A telescopic lifting column needs soft pads at both ends of its slide's travel, for the times when its air cylinder is out for service and can't end the stroke. At either end 15 mm remains between the metal faces in normal use, and the pads must not touch then; the lower one stands on a steel block 56 x 12 mm and meets a tongue that covers 10 mm of its depth, and the upper two stand on a ring 22 mm wide. The slide and tool rest on the lower pad with 910 N, some oil mist from the air is likely, and 120 are needed a year.

One pad should serve all three places. The lower block sets its outline, 56 x 12 mm, which also fits the 22 mm ring.

- **Height:** 10 mm. This leaves 5 mm of air at each end of the normal stroke, so the cylinder stops the slide and the pads don't wear.
- **Pressure:** the tongue covers 56 x 10 mm, so 910 N gives 1.6 MPa, which solid rubber bears at rest.
- **Material:** nitrile rubber, because it stands oil mist.

It is water-jet cut from 10 mm sheet with 1 mm corners, so it needs no mould; a laser would char nitrile rubber this thick. It has no holes and is glued on, since a screw head would take up the soft height. It can set the slide down gently, but can't catch a free fall.

The part in CadQuery (millimetres):

```python
"""Stop pad."""

import cadquery as cq

STOP_PAD = (56, 12, 10)


def slab(length, width, thick, corner=3):
    """A plate about the origin with rounded corners."""
    return (
        cq.Workplane("XY")
        .box(length, width, thick, centered=(True, True, False))
        .edges("|Z")
        .fillet(corner)
    )


def make_stop_pad():
    return slab(*STOP_PAD, 1)


result = make_stop_pad()
```
